Behind a centrifuge's control panel, one part carries the lid's lock and hangs from the upper shell; positions are from the hook's M3 pivot stud, on the mounting face that looks to the user. Two shell bosses end 36 above it, 74 to either side and 6 in front; the lid's 2 mm striker comes down in the middle and must stop at 26, pressed with up to 40 N, and the locked hook pulls the pivot up with 120 N, while a 3 mm stop pin sits 6.5 left and 22 down, a solenoid's M3 screws 32 and 58 right and 32 down, and two switches, each on M2 screws 9.5 apart, at 6 right, 18 up and at 13 left, 46 down, need adjusting. The chamber's band lies 4.5 behind the face, and drips beside the striker must pass a circuit board reaching 54 to either side and fall at a floor drain 67 left; the shop bends at 2 mm inside radius, 3,000 a year.

Everything in the lock works from one flat face, so one laser-cut sheet carries it. At 3,000 a year this needs no press tool.

The sheet is 2 mm galvanised DX51D. With the switches' 1.6 nuts behind it, it takes 3.6 of the 4.5 in front of the chamber.

Two tabs, 16 wide, bend forward under the shell's bosses. The hook's pull presses them up against the bosses, so it doesn't load the screws. Each tab takes 60 N at 7 mm from the middle of the upright sheet: 60 x 7 / 10.7 = 39 MPa. The push of shutting, 40 N at most, does hang on the screws.

A notch in the top edge stops the striker at 26. The stop pin's hole is 2.97, a press fit. The laser holds only about ±0.1, so it cuts this hole at 2.7 and a reamer finishes it. The switches sit in slots, so their trip points can be set.

Below, the sheet runs on into a gutter with a raised lip. It falls 5° to the left and ends 66 from the middle, past the board and over the drain. All bends have the shop's 2 mm radius.

The part in FreeCAD (millimetres):

```python
"""Lock frame, drawn where it sits in the machine: z points up along the rotor's axis from the bench, and the user is at -x.

LOCK is the brief's datum, the hook's pivot on the mounting face: its x points to the user's right, its y up, its z to the user.
"""

import FreeCAD as App
import Part
from FreeCAD import Vector
from math import sin, sqrt, tan

SHEET = 2
SWITCH_HOLES = (-4.75, 4.75)
LOCK = App.Placement(Vector(-156.5, 0, 150), App.Rotation(Vector(0, -1, 0), Vector(0, 0, 1), Vector(-1, 0, 0)))
LOCK_TOP, LOCK_SCREWS = 186, [(-162.5, y) for y in (-74, 74)]
HOOK_STOP = (-6.5, -22)
STOP_BORE = 2.97
PLUNGER_V = -32
SOLENOID_SCREWS = (32, 58)
STRIKER_TIP = 176
LID_SWITCH = LOCK * App.Placement(Vector(6, STRIKER_TIP - 7.85 - LOCK.Base.z, 0), App.Rotation())
HOOK_SWITCH = LOCK * App.Placement(Vector(-13.07, -46, 0), App.Rotation(Vector(0, 0, 1), -90))  # closed only while the hook is home
GUTTER = (LOCK * App.Placement(Vector(16, -74, -SHEET), App.Rotation(Vector(0, 0, 1), 5))
          * App.Placement(Vector(0, 0, 0), App.Rotation(Vector(0, 0, 1), Vector(0, 1, 0), Vector(-1, 0, 0))))  # falls to the user's left, past the main board
XZ = App.Placement(Vector(0, 0, 0), App.Rotation(Vector(1, 0, 0), 90))


def outline(points):
    """A face through corners (x, y), or (x, y, radius) where one is rounded."""
    corners = [Vector(p[0], p[1], 0) for p in points]
    rounds = []
    for i, p in enumerate(points):
        corner = corners[i]
        if len(p) == 2:
            rounds.append([corner])
            continue
        r = p[2]
        a = (corners[i - 1] - corner).normalize()
        b = (corners[(i + 1) % len(corners)] - corner).normalize()
        angle = a.getAngle(b) / 2
        middle = corner + (a + b).normalize() * (r / sin(angle) - r)
        rounds.append([corner + a * (r / tan(angle)), middle, corner + b * (r / tan(angle))])
    edges = []
    for i, bend in enumerate(rounds):
        edges.append(Part.LineSegment(rounds[i - 1][-1], bend[0]).toShape())
        if len(bend) == 3:
            edges.append(Part.Arc(*bend).toShape())
    return Part.Face(Part.Wire(edges))


def prism(place, points, start, end):
    face = outline(points)
    face.translate(Vector(0, 0, start))
    return face.extrude(Vector(0, 0, end - start)).transformed(place.toMatrix())


def post(at, z0, z1, d):
    return Part.makeCylinder(d / 2, z1 - z0, Vector(at[0], at[1], z0))


def elbow(x, z, along, up):
    """Corners of bent sheet: the heel at (x, z), and the signed lengths of its two legs."""
    a, b = x + SHEET * along / abs(along), z + SHEET * up / abs(up)
    return [(x + along, z), (x, z, 2 * SHEET), (x, z + up), (a, z + up), (a, b, SHEET), (x + along, b)]


def switch_slots(place):
    """A microswitch is set in these."""
    length, width = 4.4, 2.2
    r, h = width / 2, (length - width) / 2
    slots = []
    for u in SWITCH_HOLES:
        wire = Part.Wire([
            Part.LineSegment(Vector(u + r, -h, 0), Vector(u + r, h, 0)).toShape(),
            Part.Arc(Vector(u + r, h, 0), Vector(u, h + r, 0), Vector(u - r, h, 0)).toShape(),
            Part.LineSegment(Vector(u - r, h, 0), Vector(u - r, -h, 0)).toShape(),
            Part.Arc(Vector(u - r, -h, 0), Vector(u, -h - r, 0), Vector(u + r, -h, 0)).toShape(),
        ])
        slots.append(Part.Face(wire).extrude(Vector(0, 0, -SHEET)).transformed(place.toMatrix()))
    return slots


top, stop, half = LOCK_TOP - LOCK.Base.z, STRIKER_TIP - LOCK.Base.z, LOCK_SCREWS[1][1] + 8
lip = [tuple(App.Rotation(Vector(0, 0, 1), 30).multVec(Vector(19, t, 0)))[:2] for t in (0, SHEET)]

plate = prism(LOCK, [(-half, top - 7), (-half, 14, 5), (-26, -26, 5), (-26, -64), (12, -61), (12, -48, 3), (half, -48, 5), (half, top - 7),
                     (3, top - 7), (2, stop), (-2, stop), (-3, top - 7)], -SHEET, 0)
gutter = prism(GUTTER, [(0, 18), (0, 0, 2 * SHEET), *lip, (SHEET, SHEET * sqrt(3), SHEET), (SHEET, 18)], 0, 82)  # catches what drips through the striker's slot
tabs = [prism(XZ, elbow(LOCK.Base.x + SHEET, LOCK_TOP, -14, -10), -y - 8, -y + 8) for _, y in LOCK_SCREWS]
frame = plate.fuse([gutter] + tabs).removeSplitter()

holes = [post(at, 180, 190, 3.8) for at in LOCK_SCREWS]
holes += [post(at, -SHEET, 0, d).transformed(LOCK.toMatrix())
          for at, d in [((0, 0), 3), (HOOK_STOP, STOP_BORE)] + [((u, PLUNGER_V), 3.4) for u in SOLENOID_SCREWS]]
holes += switch_slots(LID_SWITCH) + switch_slots(HOOK_SWITCH)

result = frame.cut(holes).removeSplitter()
Part.show(result)
```
